- Job: the calf panel of an adjustable prosthetic socket. A lace pulls it toward the limb, and it carries the reel that winds the lace.
- Datum: the panel's middle on the socket's curved outside; up is positive.
- Window: 58.2 mm wide, from -70.6 to +73 mm, with corner radii of 18.1 mm above and 26.1 mm below. From 13.5 mm under the datum its sides close in toward the limb, by 38 degrees each. The panel slides out of it by 10 mm; the 1.2 mm lace must not jam in the gap.
- Reel base at +35 mm: 12 mm high, with a 2.5 mm flange 39 mm across, a wall 35 mm across above it, and three glue tabs. It goes in from the limb's side. Two opposed lace ports sit 5.5 mm above its underside and slope down toward the wall. At its lower side a 2 mm hole, rising outward at 30 degrees, lets a pin free the reel's latch; the panel must carry it on to the outside.
- A second lace run crosses at -35 mm. Guide tubes are 3.2 mm outside.
- Inside: an 8 mm foam pad, curved to 52 mm radius.
- Load: 445 N in each lace end; the lace kinks by up to 50 degrees at the edges.
- Shaped to each wearer. 200 a year.

The panel follows one wearer's calf and hides curved lace ways that no drill can make. Sintered PA12 gives both without a mould.

It is 55 x 138 mm, which leaves 1.6 mm at the sides and below, more than the lace, and 4 mm above. The inner face is a 52 mm cylinder, so a flat-cut pad bends onto it. The wall is about 4.8 mm at the middle.

The reel base goes in from the limb's side, until its underside lies 2.5 mm under the socket's outside. No wall backs it: the lace turns down 48 degrees at each port and presses it toward the limb with 2 x 445 x sin 48° = 661 N. The glue round its 35 mm wall, 9.4 mm high, carries that at 0.6 MPa, which is little on roughened nylon. Round it the wall swells up to the base's rim, so the tubes from the sloping ports stay buried. Pockets take the three tabs.

The channels are 3.5 mm for the 3.2 mm tubes, which end 2.5 mm short of the edges. There the kinked lace presses on the panel where it bends most. So each notch is an oval funnel with no sharp corner. It widens toward 30 mm at 6 mm depth, but the panel's inner face cuts it off sooner, at under 25 mm. Lacquer seals the outside.

The model, in build123d:

```python
"""Rear panel, drawn in the socket's place: z is up from the socket's flat end, and -y is outward. The brief's datum lies at (2, -41.8, 116)."""

import functools
import math
from build123d import *

BOLT_HOLE = 8.2
EDGE = 0.5
RING_TOP_D = 65
RING_H = 10
SOCKET_ROWS = [(RING_H, RING_TOP_D / 2, -RING_TOP_D / 2, RING_TOP_D / 2, 0), (17, 37, -36, 38.5, 1), (30, 42, -40, 44, 1.5), (47, 45.5, -42.5, 48, 2),
               (64, 47, -43, 50.5, 2), (81, 47.5, -43, 52, 2), (107, 48, -43, 54, 2), (127, 48.5, -43, 56, 2), (149, 49.5, -43, 58, 2),
               (172, 51, -43.5, 60, 2), (192, 54, -45, 62, 2), (210, 58, -48, 65, 2), (222, 60, -50, 66, 1), (236, 61, -51, 67, 1),
               (256, 61.5, -51.5, 68, 1)]
SHIN = 0.025  # the section is flatter at the calf and fuller at the shin
LACE_LOW, LACE_HIGH, LACE_D = 81, 151, 1.2
TURNS = ((92, 20), (82, 30))  # apex angle and corner radius of the front and the rear turnaround
GIRTH_R = 48  # mean radius along the lace
RIDGE_H, RIDGE_W = 3.3, 5.5
GUIDE_BORE = 2
CHANNEL_D = 3.5
PANEL_L = 138
PANEL_GAP = 1.6
SETBACK, RELIEF_W, RELIEF_ANGLE = 2.5, 2, 55  # the tubes end short of each edge, in a notch, so the lace bends over PTFE only
FAN_W, FAN_L = 14, 15  # the channel fans out along the strut toward its mouth: its width there, and the length of the flare
EXIT_W, EXIT_DEPTH = 13, 2.5  # the oval bite that lets the lace out to the rear panel; the nylon bears no narrower one
DIVE, DIVE_L = 1, 20  # the side struts' tubes sink toward their mouths, under a thicker roof: by how much, and over what length
SCALLOP_W, SCALLOP_DEPTH = 30, 6  # a panel bends most where the lace leaves it, so its notch is an oval funnel under the edge: its width at this depth
PANELS = {"rear": (0, 55, 16.5, 24.5, 52, 4.4, 1), "left": (-147, 30, 14.5, 14.5, 45, 4.6, 4), "right": (147, 30, 14.5, 14.5, 45, 4.6, 4)}
GLUE_GAP = 0.2  # round the reel's base and its tabs
REEL_SINK = 2.5
REEL_H = 27
BASE_D = 39
BASE_WALL_D = 35
BASE_BORE = 32
BASE_H = 12
BASE_FLOOR = 2.5
TAB_L = 9.5
TAB_W = 12
TAB_T = 1.5
TABS = ((30, 38), (150, 38), (270, 0))  # angle round the base; how far the tab is bent down to lie in the wall
BOSS_R, BOSS_REACH = 19.8, (31, 40)  # the swell over the base: radius at its top; at its foot, across and along
PORT_Z, PORT_SLOPE = 5.5, 48
LATCH_ANGLE = 270
RELEASE_D = 2
PANEL_Z = (LACE_LOW + LACE_HIGH) / 2
MIN = (Align.CENTER, Align.CENTER, Align.MIN)


def sin(degrees):
    return math.sin(math.radians(degrees))


def cos(degrees):
    return math.cos(math.radians(degrees))


def tan(degrees):
    return math.tan(math.radians(degrees))


def polar(radius, degrees):
    return radius * cos(degrees), radius * sin(degrees)


def nose_arcs(width, length):
    """A round end as three arcs: the radii of flank and tip, and the tip's half angle."""
    half = width / 2
    if length <= half:
        return half, half, 45
    tip = 0.72 * half
    flank = ((length - tip) ** 2 + half ** 2 - tip ** 2) / (2 * (half - tip))
    return flank, tip, math.degrees(math.atan2(flank - half, length - tip))


def tongue(width, tip_y, nose, back_y, holes=(), corner=0):
    """A strip from back_y to a round end at tip_y."""
    flank, tip, angle = nose_arcs(width, nose)
    half, shoulder = width / 2, tip_y - max(nose, width / 2)
    x, y = tip * sin(angle), tip_y - tip + tip * cos(angle)
    with BuildSketch() as outline:
        with BuildLine():
            Polyline((-half, shoulder), (-half, back_y), (half, back_y), (half, shoulder))
            RadiusArc((half, shoulder), (x, y), -flank)
            RadiusArc((x, y), (-x, y), -tip)
            RadiusArc((-x, y), (-half, shoulder), -flank)
        make_face()
        if corner:
            fillet(outline.vertices().group_by(Axis.Y)[0], corner)
        if holes:
            with Locations(*holes):
                Circle(BOLT_HOLE / 2, mode=Mode.SUBTRACT)
    return outline.sketch


def blend(rows, at):
    """The columns of a table between its rows, on smooth curves."""
    k = min(max(sum(row[0] <= at for row in rows) - 1, 0), len(rows) - 2)
    before, a, b, after = rows[max(k - 1, 0)], rows[k], rows[k + 1], rows[min(k + 2, len(rows) - 1)]
    step = b[0] - a[0]
    t = (at - a[0]) / step
    return [a[i] + (b[i] - a[i]) * t * t * (3 - 2 * t)
            + step * t * (1 - t) * ((1 - t) * (b[i] - before[i]) / (b[0] - before[0]) - t * (after[i] - a[i]) / (after[0] - a[0])) for i in range(1, len(a))]


def form(angle, z):
    half, back, front, shift = blend(SOCKET_ROWS, z)
    full = 1 - SHIN * math.tanh((z - RING_H) / 20) * cos(3 * angle)
    return Vector(shift + half * full * sin(angle), (back + front) / 2 - (front - back) / 2 * full * cos(angle), z)


def outward(angle, z):
    along = form(angle + 0.5, z) - form(angle - 0.5, z)
    return Vector(along.Y, -along.X, 0).normalized()


def skin(angle, z, lift=0.0):
    """A point of the socket's smooth outside, lifted square to the wall."""
    normal = outward(angle, z)
    slope = (form(angle, z + 0.5) - form(angle, z - 0.5)).dot(normal)
    return form(angle, z) + normal * lift * math.hypot(1, slope)


def arc_mm(degrees):
    return math.radians(degrees) * GIRTH_R


def off_outline(u, v, half_u, half_v, corner):
    """Distance outside (+) or inside (-) a rounded rectangle."""
    du, dv = abs(u) - half_u + corner, abs(v) - half_v + corner
    return math.hypot(max(du, 0), max(dv, 0)) + min(max(du, dv), 0) - corner


def ridge(angle, z):
    """How far the wall swells over the buried guide tube."""
    (front, front_r), (rear, rear_r) = TURNS
    middle, half = (front + rear + 360) / 2, arc_mm(rear + 360 - front) / 2
    around = (angle - middle + 180) % 360 - 180
    swell = 0
    for u in (arc_mm(around), arc_mm(around - math.copysign(360, around))):
        off = off_outline(u, z - PANEL_Z, half, (LACE_HIGH - LACE_LOW) / 2, rear_r if u > 0 else front_r)
        swell += (1 + (off / RIDGE_W) ** 2) ** -4.5
    return RIDGE_H * swell ** (1 / 3)


def panel_plane(name):
    """On the skin at the panel's middle: y up, z the way that it slides out."""
    normal = outward(PANELS[name][0], PANEL_Z)
    return Plane(skin(PANELS[name][0], PANEL_Z), x_dir=Vector(0, 0, 1).cross(normal), z_dir=normal)


def panel_outline(name, gap, top_gap, inset=0.0):
    """inset: by which each side is drawn in."""
    _, width, top_r, bottom_r, *_ = PANELS[name]
    half = width / 2 + gap - inset
    with BuildSketch() as outline:
        with Locations((0, (top_gap - gap) / 2)):
            Rectangle(2 * half, PANEL_L + gap + top_gap)
        fillet(outline.vertices().group_by(Axis.Y)[-1], top_r + gap)
        fillet(outline.vertices().group_by(Axis.Y)[0], min(bottom_r + gap, half - EDGE))
    return outline.sketch


def panel_prism(name, gap=0.0, top_gap=0.0):
    with BuildPart() as prism:
        with BuildSketch(panel_plane(name).offset(-25)):
            add(panel_outline(name, gap, top_gap))
        extrude(amount=50)
    return prism.part


def pad_plane(name):
    """On the axis of the pad's cylindrical seat: y along it, z through the panel's middle."""
    *_, radius, depth, lean = PANELS[name]
    plane = panel_plane(name)
    normal = plane.z_dir * cos(lean) - Vector(0, 0, sin(lean))
    return Plane(plane.origin - normal * (radius + depth), x_dir=plane.x_dir, z_dir=normal)


REEL = Plane(skin(0, LACE_HIGH, -REEL_SINK), x_dir=(1, 0, 0), z_dir=(0, -1, 0))


def crossing(name, z, side, beyond):
    """The angle at which the lace level z passes the panel's edge on that side, beyond it by so many mm."""
    plane, inner = panel_plane(name), PANELS[name][0]
    outer = inner + side * 60
    for _ in range(20):
        angle = (inner + outer) / 2
        if abs((skin(angle, z) - plane.origin).dot(plane.x_dir)) < PANELS[name][1] / 2 + beyond:
            inner = angle
        else:
            outer = angle
    return angle


def run(z, start, end):
    count = max(round(abs(end - start) / 9), 2)
    return [(start + (end - start) * k / count, z) for k in range(count + 1)]


def turnaround(start, end, apex, corner):
    """From the upper lace level at start, round the apex, to the lower level at end."""
    way = math.copysign(1, apex - start)
    centre = apex - way * math.degrees(corner / GIRTH_R)
    bends = [(centre + way * math.degrees(corner * sin(t) / GIRTH_R), z + corner * cos(t))
             for z, turn in ((LACE_HIGH - corner, range(15, 91, 15)), (LACE_LOW + corner, range(90, 166, 15))) for t in turn]
    return run(LACE_HIGH, start, centre) + bends[:6] + [(apex, PANEL_Z)] + bends[6:] + run(LACE_LOW, centre, end)


def dive(angle, spots):
    """How far under the skin a side strut's tube lies at this angle of its route."""
    inside = min(abs(arc_mm(angle - end)) for end, _ in (spots[0], spots[-1]))
    return DIVE * cos(90 * min(inside / DIVE_L, 1)) ** 2


def guide_routes():
    """Each length of guide tube in the lace's order: the panel or frame that carries it, and its points."""
    def panel(name, z, side):
        return crossing(name, z, side, -SETBACK)

    def frame(name, z, side):
        return crossing(name, z, side, PANEL_GAP + SETBACK)

    def port(side):
        slope = [REEL.from_local_coords((side * x, 0, PORT_Z - (x - BASE_BORE / 2) * tan(PORT_SLOPE))) for x in (BASE_BORE / 2 + 1.1, BASE_D / 2)]
        return slope + [skin(panel("rear", LACE_HIGH, side), LACE_HIGH)]

    high, low = LACE_HIGH, LACE_LOW
    routes = {
        "left upper": ("frame", run(high, frame("rear", high, -1), frame("left", high, 1))),
        "left panel upper": ("left", run(high, panel("left", high, 1), panel("left", high, -1))),
        "shin upper": ("frame", run(high, frame("left", high, -1) + 360, frame("right", high, 1))),
        "right panel upper": ("right", run(high, panel("right", high, 1), panel("right", high, -1))),
        "front turn": ("frame", turnaround(frame("right", high, -1), frame("right", low, -1), *TURNS[0])),
        "right panel lower": ("right", run(low, panel("right", low, -1), panel("right", low, 1))),
        "shin lower": ("frame", run(low, frame("right", low, 1), frame("left", low, -1) + 360)),
        "left panel lower": ("left", run(low, panel("left", low, -1), panel("left", low, 1))),
        "left lower": ("frame", run(low, frame("left", low, 1), frame("rear", low, -1))),
        "rear panel lower": ("rear", run(low, panel("rear", low, -1), panel("rear", low, 1))),
        "rear turn": ("frame", turnaround(frame("rear", high, 1), frame("rear", low, 1), *TURNS[1])[::-1])}
    sunk = ("left upper", "front turn", "left lower", "rear turn")  # the two shin tubes stay level with the skin
    routes = {name: (owner, [skin(angle, z, -dive(angle, spots) if name in sunk else 0) for angle, z in spots]) for name, (owner, spots) in routes.items()}
    return {"left port": ("rear", port(-1)), **routes, "right port": ("rear", port(1)[::-1])}


@functools.cache
def guide_paths():
    return {name: (owner, Edge.make_spline(points)) for name, (owner, points) in guide_routes().items()}


def across(point, way):
    """Square to a way in the socket's wall, with y toward the limb."""
    return Plane(point, x_dir=way.cross(Vector(point.X, point.Y, 0)), z_dir=way)


def stations(path, beyond):
    """Distances along a path, run straight on beyond each end, and the plane across it at each."""
    count = math.ceil((path.length + 2 * beyond) / 2.5)
    for k in range(count + 1):
        along = (path.length + 2 * beyond) * k / count - beyond
        at = min(max(along / path.length, 0), 1)
        yield along, across(path @ at + (path % at) * (along - at * path.length), path % at)


def pipe(path, diameter, beyond=0):
    """A round rod along a path in the socket's wall."""
    return Solid.make_loft([Wire.make_circle(diameter / 2, plane) for _, plane in stations(path, beyond)])


def at_rear_window(point):
    """Of the end of a tube in the frame."""
    return point.Y < 0


def fanned_pipe(path):
    """A channel of the frame. Toward the rear window its floor widens to half an ellipse, and its roof to an arc that follows the ridge."""
    r, sections = CHANNEL_D / 2, []
    for along, plane in stations(path, 3 * SETBACK):
        inside = min([length + SETBACK for end, length in ((0, along), (1, path.length - along)) if at_rear_window(path @ end)], default=FAN_L)
        half = r + (FAN_W / 2 - r) * cos(90 * min(max(inside / FAN_L, 0), 1)) ** 2
        roof = [plane.from_local_coords(point) for point in ((-half, 0), (0, -r), (half, 0))]
        sections.append(Wire([Edge.make_ellipse(half, r, plane, 0, 180), Edge.make_three_point_arc(*roof)]))
    return Solid.make_loft(sections)


def relief(mouth, way):
    """The notch from a tube's mouth to a front window's edge, which opens outward for the lace."""
    length, lip = 3 * SETBACK, GUIDE_BORE / 2
    with BuildPart() as notch:
        with BuildSketch(Plane(mouth, x_dir=way, z_dir=way.cross(Vector(mouth.X, mouth.Y, 0)))):
            Polygon((-lip / 2, 0), (length, 0), (length, lip + length * tan(RELIEF_ANGLE)), (-lip / 2, lip - lip / 2 * tan(RELIEF_ANGLE)), align=None)
        extrude(amount=RELIEF_W / 2, both=True)
    return notch.part


def lace_exit(mouth, way):
    """The same at the rear window's edge: an oval bite out of the channel's roof, cut the way that the panel slides."""
    with BuildPart() as bite:
        with BuildSketch(Plane(mouth + way * SETBACK, x_dir=(0, 0, 1), z_dir=panel_plane("rear").z_dir).offset(-LACE_D / 2)):
            Ellipse(EXIT_W / 2, EXIT_DEPTH)
        extrude(amount=3 * SETBACK)
    return bite.part


def scallop(mouth, way, name):
    """The same at a panel's edge: half an oval funnel through the channel's floor, which opens the way that the panel slides in."""
    throat = Plane(mouth + way * SETBACK, x_dir=way, z_dir=across(mouth, way).y_dir).offset(GUIDE_BORE / 2)
    with BuildPart() as funnel:
        for width, depth in ((RELIEF_W, 0), (SCALLOP_W, SCALLOP_DEPTH)):
            with BuildSketch(Plane(throat.origin - panel_plane(name).z_dir * depth, x_dir=way, z_dir=throat.z_dir)):
                Ellipse(EXIT_DEPTH, width / 2)
                Rectangle(SETBACK, width, align=(Align.MIN, Align.CENTER))
        loft(ruled=True)
    return funnel.part


def channels(carrier):
    """The ways of the guide tubes in the frame or a panel, open through the cut edges, and their notches."""
    paths = [path for owner, path in guide_paths().values() if owner == carrier]
    mouths = [(path @ end, (path % end) * way) for path in paths for end, way in ((0, -1), (1, 1)) if (path @ end - REEL.origin).length > BASE_D / 2]
    if carrier == "frame":
        return [fanned_pipe(path) for path in paths], [lace_exit(*mouth) if at_rear_window(mouth[0]) else relief(*mouth) for mouth in mouths]
    return [pipe(path, CHANNEL_D, 3 * SETBACK) for path in paths], [scallop(*mouth, carrier) for mouth in mouths]


def pad_seat(name):
    with BuildPart() as seat:
        plane = pad_plane(name)
        with BuildSketch(Plane(plane.origin, x_dir=-plane.z_dir, z_dir=plane.y_dir)):
            Circle(PANELS[name][4])
        extrude(amount=PANEL_L, both=True)
    return seat.part


def tab_plane(angle, droop):
    """Under the root of one of the base's tabs, with y along it."""
    return Plane((*polar(BASE_D / 2 - 1, angle), 0), x_dir=(*polar(1, angle - 90), 0), z_dir=(*polar(sin(droop), angle), cos(droop)))


def tab_outline(play=0.0):
    return tongue(TAB_W + 2 * play, TAB_L + play, 0, -1)


RELEASE_HOLE = Plane((*polar(BASE_BORE / 2 - 0.5, LATCH_ANGLE), 5), z_dir=(*polar(cos(30), LATCH_ANGLE), sin(30)))


def over_reel(angle, z):
    """The rear wall, swelling up to the rim of the reel's base."""
    point = skin(angle, z, ridge(angle, z))
    x, y, height = point.X - REEL.origin.X, z - LACE_HIGH, REEL.origin.Y - point.Y
    radius = max(math.hypot(x, y), 1)
    foot = math.hypot(BOSS_REACH[0] * x / radius, BOSS_REACH[1] * y / radius) if radius > 1 else BOSS_REACH[0]
    swell = max((foot - radius) / (foot - BOSS_R), 0) ** 2.2
    return point + REEL.z_dir * (BASE_H - height) * (swell if swell < 1 else 1 + 0.5 * math.tanh(2 * swell - 2))


def rear_wall():
    sections = []
    for k in range(PANEL_L // 2 + 3):
        z = PANEL_Z - PANEL_L / 2 - 2 + 2 * k
        points = [over_reel(angle, z) for angle in range(-48, 49, 2)]
        sections.append(Wire([Edge.make_spline(points, parameters=list(range(len(points)))), Edge.make_line(points[-1], points[0])]))
    return Solid.make_loft(sections)


with BuildPart() as panel:
    add(rear_wall())
    split(bisect_by=REEL.offset(BASE_H), keep=Keep.BOTTOM)
    add(panel_prism("rear"), mode=Mode.INTERSECT)
    add(pad_seat("rear"), mode=Mode.SUBTRACT)
    for tab in TABS:
        extrude(REEL.location * tab_plane(*tab).offset(TAB_T).location * tab_outline(GLUE_GAP), 20, dir=-REEL.z_dir, mode=Mode.SUBTRACT)
    with Locations(REEL.offset(BASE_FLOOR + 0.1)):
        Cylinder(BASE_D / 2 + GLUE_GAP, 20, align=(Align.CENTER, Align.CENTER, Align.MAX), mode=Mode.SUBTRACT)
    with Locations(REEL):
        Cylinder(BASE_WALL_D / 2 + GLUE_GAP, REEL_H, align=MIN, mode=Mode.SUBTRACT)
    for ways in channels("rear"):
        add(ways, mode=Mode.SUBTRACT)
    with Locations(REEL.location * RELEASE_HOLE.location):
        Cylinder(RELEASE_D / 2, 15, align=MIN, mode=Mode.SUBTRACT)

result = panel.part
```
